- Sixty a year are needed of this motor mount for the turning wrist of a robot gripper.
- Datum: the wrist axis, at the mount's underside; x forward.
- It is clamped between a wrist block below and a ram above. Both are 40 mm wide and run from x -23 to 25. Two M4 screws pass from the block into the ram at x -17.5, y ±12.
- The block's top is flat round a 25 mm bore, so nothing may stand out below.
- Motor, above: 22 mm square, centring boss 14 mm across and 1.5 mm high, four M2 threads 4.5 mm deep on a 16 mm square, shaft 18 mm long, torque 0.6 N m.
- The spindle that the shaft drives ends 1.5 mm below the datum and needs at least 10 mm of shaft.
- A needle sleeve, 10 mm across, slides vertically at x 19 and must not touch.
- Wiped with 70% ethanol, 10 to 40 °C.

This plate has to centre the motor over the spindle and pass its torque to the ram. It is milled from 6061-T6, 48 x 40 x 5 mm, to the same outline as the block and ram.

The 5 mm thickness leaves 18 - 5 - 1.5 = 11.5 mm of shaft in the spindle. An M2 x 8 screw then has 3 mm of thread in the motor. The four screws are countersunk from below, because their heads partly overlap the block's top face. Each carries 0.6 N m / (4 x 11.3 mm) = 13 N.

A 14.2 mm hole clears the motor's boss by 0.1 mm all round, so it does not set the centre: the four countersunk heads place the motor on the plate. The 4.5 mm holes for the M4 screws let the plate shift 0.25 mm each way. So the shaft goes into the spindle first and centres the plate, and the M4 screws are tightened last.

The needle sleeve gets 0.5 mm of room all round, which takes an 11 mm opening. As a closed hole it would leave only 0.5 mm of metal at the front edge, so I run it out as an open notch. Between notch and motor hole 6.4 mm remains.

The model, in CadQuery:

```python
"""Wrist plate. The wrist axis is at x = 137, y = 0 here, and the underside at z = 0."""

import cadquery as cq

CLEAR = {2: 2.4, 3: 3.4, 4: 4.5, 5: 5.5, 6: 6.6}  # clearance holes; a tapped hole has the screw's size

GEARED = (22, 26, 16, 2, 14)
RAM_X = (114, 162)
RAM_W = 40
PLATE_5 = 5
NEEDLE_X = 156
RAM_FOOT_SCREWS = [(119.5, -12), (119.5, 12)]
GUIDE_D = 10
WRIST_X = 137

part = (
    cq.Workplane("XY", origin=(RAM_X[0], 0, 0))
    .box(RAM_X[1] - RAM_X[0], RAM_W, PLATE_5, centered=(False, True, False))
    .edges("|Z")
    .fillet(1)
)

# motor seat, with the screws countersunk from below
screw = GEARED[3]
part = (
    part.faces("<Z")
    .workplane(origin=(WRIST_X, 0, 0))
    .hole(GEARED[4] + 0.2)
    .faces("<Z")
    .workplane(origin=(WRIST_X, 0, 0))
    .rarray(GEARED[2], GEARED[2], 2, 2)
    .cskHole(CLEAR[screw], 2 * (1.12 * screw + 0.05), 90)
)

part = (
    part.faces(">Z")
    .workplane(origin=(0, 0, PLATE_5))
    .pushPoints(RAM_FOOT_SCREWS)
    .hole(CLEAR[4])
)

# for the needle's sleeve
sleeve = (
    cq.Workplane("XY", origin=(RAM_X[1], 0, 0))
    .slot2D(2 * (RAM_X[1] - NEEDLE_X) + GUIDE_D + 1, GUIDE_D + 1)
    .extrude(PLATE_5)
)

result = part.cut(sleeve)
```
